Rain falls through an opening in a robot's front deck onto the wheel motors and their controllers. Put a roof over them. It has to go in from the front, just before the nose cover, with everything else round it already fitted. We build 20 robots a year.

Datum: the centre line above the front axle, at the level of the chassis' top flanges.
- The nose cover's four M4 screws come down at 77 mm ahead, 30 and 122 mm either side, into tabs at this level; the nose clamps on top.
- Two small flanges, 28 to 53 mm either side, start 68 mm behind. Screw bosses stand on them from 74 mm on.
- Pivot pins begin 138 mm either side.
- A lift motor, 44 mm wide, rises through the middle. Its front edge comes as far forward as 3 mm behind the axle.
- A 6 mm cable rises 75 mm to the left and 4 mm behind the axle. It sways as the box above tilts.
- The rear deck slides fore and aft, 4 mm above this level. It comes as far forward as 44 mm behind the axle, from 55 mm either side outward.
- Below, the wheel motors with their brakes and encoders lie 34 to 115 mm either side, from 9 mm ahead to 71 mm behind. The controllers lie 60 to 136 mm either side, 39 to 59 mm ahead.

Sun and frost will reach it.

Everything it rests on is at one level, so a flat sheet will do: 2 mm ASA, which stands sunlight, routed to shape with no bending and no forming tool. A laser would melt its edges and give off hydrogen cyanide.

It is 274 mm wide, which just passes between the pivot pins, and runs from 86 mm ahead of the axle to 72 behind. The front is clamped under the nose by the screws that are there anyway. The rear edge rests 4 mm deep on the two small flanges and stops short of the bosses. The sliding deck passes 2 mm above the sheet.

It slides in rearward, so the openings for motor and cable have to be open toward the back. The motor gets a notch 54 mm wide, ending 4 mm ahead of the axle, which leaves 5 mm at each side and 7 in front. The cable gets a 20 × 36 mm slot to sway in, with a 9 mm slit to the rear edge, so it needn't be unplugged. The screw holes are 5.5 mm for M4, because plastic sheet grows in the sun.

The cable's slot and slit lie right above the left wheel motor and its brake. Left open, they are a hole of 11 cm², and rain that gathers on the sheet runs through it onto them. So a patch of 1 mm self-adhesive EPDM rubber, 40 × 96 mm, which stands sun and frost, goes on top over slot and slit, flush with the rear edge. There it stands higher than the sheet, so that gathered rain runs off elsewhere, and leaves 1 mm under the sliding deck. A plain cut along its middle, 86 mm long from the rear, lets the cable in and lets it sway. On its way in, the cable folds the cut's lips down into the slit: 6 mm of cable and twice 1 mm of rubber take 8 of its 9 mm. Talc, dusted beforehand on the adhesive that lies bare over slot and slit, keeps the lips from sticking to the slit's walls, so that they spring back. The cable holds the cut open, so a split rubber washer, 30 mm across with a 5 mm bore, goes onto the cable just above it and roofs the gap.

CAD program (FreeCAD, mm):

```python
"""Splash guard. Roofs the front drives and controllers where the deck is open for the box to tilt. It slides in from the front"""

import math

import FreeCAD as App
import Part
from FreeCAD import Vector

SKIN_HOLE = 5.5
END_WALL_Y = 62
FLANGE = 24
FEED_D = 6
SEAM = 0.5
NOSE_SCREWS = [(30, -77), (122, -77)]
GUARD_T, GUARD_X, GUARD_END, GUARD_LIFT_WAY, GUARD_FEED_WAY = 2, 137, 72, (27, -4), (75, 4)  # over the front drives
PATCH_T = 1  # a rubber patch with a plain cut, stuck on top, covers the cable's slot and slit; it isn't drawn


def block(xs, ys, zs):
    return Part.makeBox(xs[1] - xs[0], ys[1] - ys[0], zs[1] - zs[0], Vector(xs[0], ys[0], zs[0]))


def holes(spots, d, depth):
    return [Part.makeCylinder(d / 2, depth, Vector(x, y, 0)) for x, y in spots]


def outline(points):
    """A polygon; a third number rounds that corner."""
    corners = []
    for i, (x, y, radius) in enumerate(points):
        corner = Vector(x, y, 0)
        back = (Vector(*points[i - 1][:2], 0) - corner).normalize()
        ahead = (Vector(*points[(i + 1) % len(points)][:2], 0) - corner).normalize()
        inward = (back + ahead).normalize()
        half_angle = back.getAngle(ahead) / 2
        reach = radius / math.tan(half_angle)
        middle = corner + inward * (radius / math.sin(half_angle) - radius)
        corners.append((corner + back * reach, middle, corner + ahead * reach))
    edges = []
    for i, (first, middle, last) in enumerate(corners):
        edges.append(Part.Arc(first, middle, last).toShape())
        edges.append(Part.LineSegment(last, corners[(i + 1) % len(corners)][0]).toShape())
    return Part.Face(Part.Wire(edges))


def slot(length, width, about=(0, 0)):
    """A slot with its length along y."""
    x, y = about
    r, end = width / 2, length / 2
    a, b = Vector(x + r, y + end - r, 0), Vector(x - r, y + end - r, 0)
    c, d = Vector(x - r, y - end + r, 0), Vector(x + r, y - end + r, 0)
    return Part.Face(Part.Wire([
        Part.Arc(a, Vector(x, y + end, 0), b).toShape(),
        Part.LineSegment(b, c).toShape(),
        Part.Arc(c, Vector(x, y - end, 0), d).toShape(),
        Part.LineSegment(d, a).toShape(),
    ]))


def symmetric(half):
    """An outline from the corners of its half at +x."""
    return outline([*half, *[(-x, *rest) for x, *rest in half[::-1]]])


def both_sides(spots):
    return [(s * x, y) for s in (1, -1) for x, y in spots]


GUARD_Y = -END_WALL_Y - FLANGE

(half, start), (x, y) = GUARD_LIFT_WAY, GUARD_FEED_WAY
up = Vector(0, 0, GUARD_T)
guard = symmetric([(GUARD_X, GUARD_Y, 4), (GUARD_X, GUARD_END, 4), (half, GUARD_END, 4), (half, start, 16)]).extrude(up)
guard = guard.cut(slot(36, 20, GUARD_FEED_WAY).extrude(up))
guard = guard.cut(block((x - FEED_D / 2 - SEAM - PATCH_T, x + FEED_D / 2 + SEAM + PATCH_T), (y, GUARD_END), (0, GUARD_T)))  # lets it pass the box's cable, with the patch's lips folded down
guard = guard.cut(holes(both_sides(NOSE_SCREWS), SKIN_HOLE, GUARD_T))

result = guard
Part.show(result)
```
